A gearbox sits on a sliding plate, and pushing that plate by up to 5 mm sets its pinion's mesh with a rack. An M8 × 50 screw does the pushing, and this part is what the screw reacts against. It stands on the steel carrier under the plate. Measured from the plate's edge, its front face is at 18 mm and the carrier ends at 40 mm or more. The edge to be pushed reaches 12 mm above the carrier. A lock nut goes on the screw behind the part. If the plate's clamping screws slip, the teeth push back with 2.2 kN. The carrier is a weldment. Make 90 a year, three for each machine.

This is a thread held at the right height, so I saw 50 mm off a 20 × 20 mm S235 bar, which can be welded to the carrier. Its 20 mm depth ends 2 mm short of the nearest carrier edge.

The M8 thread runs right through, which gives 20 mm of engagement and lets the lock nut bear on the back. Its axis is at mid-height, 10 mm above the carrier, so the screw's tip meets the plate's edge with its centre 2 mm under the top.

The push of 2.2 kN at 10 mm height bends the foot with 22 N·m. On 50 × 20² / 6 = 3,330 mm³ that is 7 MPa. The 50 mm length also gives the welds a long grip.

The part in OpenSCAD (millimetres):

```openscad
// Jack block. The origin is on the carrier, at the middle of the front face's foot, 18 mm from the plate's edge; -y points away from the plate.

$fn = 96;

JACK_BLOCK = [50, 20, 20];
TAP_SIZE = 8;
eps = 0.01;

difference() {
    translate([-JACK_BLOCK[0] / 2, -JACK_BLOCK[1], 0])
        cube(JACK_BLOCK);
    translate([0, eps, JACK_BLOCK[2] / 2])
        rotate([90, 0, 0])
            cylinder(d = TAP_SIZE, h = JACK_BLOCK[1] + 2 * eps);
}
```
